The beam at the front of a seed trailer joins one central drawbar to two wheel-carrying arms. The arms are 30 mm square and are welded to its rear face, centred 385 mm each side of the middle. The drawbar ends in a steel plate, 44 mm tall, that bolts to the front face with four M6 bolts in a row at mid-height, 22 and 58 mm each side of the middle; a 10 mm steel sleeve on each bolt is put in from the front. In the worst bump one arm is pushed up with 330 N, 130 mm behind the rear face. The trailer may be 900 mm wide and works in wet fields. Twenty are needed a year.

One bump both bends and twists this beam, which calls for a closed section. I use 25 x 50 x 1.2 mm S235 tube, upright, sawn to 800 mm so that its ends are flush with the arms' outer faces.

At the outer bolt, 330 N x 327 mm is 108 N m. The section modulus is about 2,220 mm³, so the bending stress is 49 MPa. The bolt holes lie at mid-height, where bending stress is least. The twist is 330 N x 142.5 mm = 47 N m, which adds a shear stress of 17 MPa. Both are far below yield.

The 50 mm face takes the 44 mm plate. Its front wall has 10.2 mm holes for the sleeves and the rear wall 6.6 mm holes for the bolts. The sleeves bear on the inside of the rear wall, so tight bolts don't crush the tube. It is painted after welding.

The part in CadQuery (millimetres):

```python
"""Cross beam."""

import cadquery as cq

RAIL_W = 25
RAIL_H = 50
TUBE_WALL = 1.2
TUBE_R = 2
CLEAR = {2: 2.4, 3: 3.4, 4: 4.5, 5: 5.5, 6: 6.6}  # clearance holes by screw size
CRUSH_D = 10  # sleeves that keep a bolt from crushing its tube
CRUSH_HOLE = CRUSH_D + 0.2
BEAM_L = 800
FOOT_BOLTS = (-58, -22, 22, 58)


def tube(w, h, wall, length, corner=TUBE_R):
    """Rectangular tube along x, about its middle."""
    outer = cq.Workplane("XY").box(length, w, h).edges("|X").fillet(corner)
    inner = (
        cq.Workplane("XY")
        .box(length, w - 2 * wall, h - 2 * wall)
        .edges("|X")
        .fillet(corner - wall)
    )
    return outer.cut(inner)


bolts = cq.Workplane("XZ").pushPoints([(x, 0) for x in FOOT_BOLTS])

beam = (
    tube(RAIL_W, RAIL_H, TUBE_WALL, BEAM_L)
    .cut(bolts.circle(CLEAR[6] / 2).extrude(RAIL_W, both=True))
    .cut(bolts.circle(CRUSH_HOLE / 2).extrude(RAIL_W))
)

result = beam
```
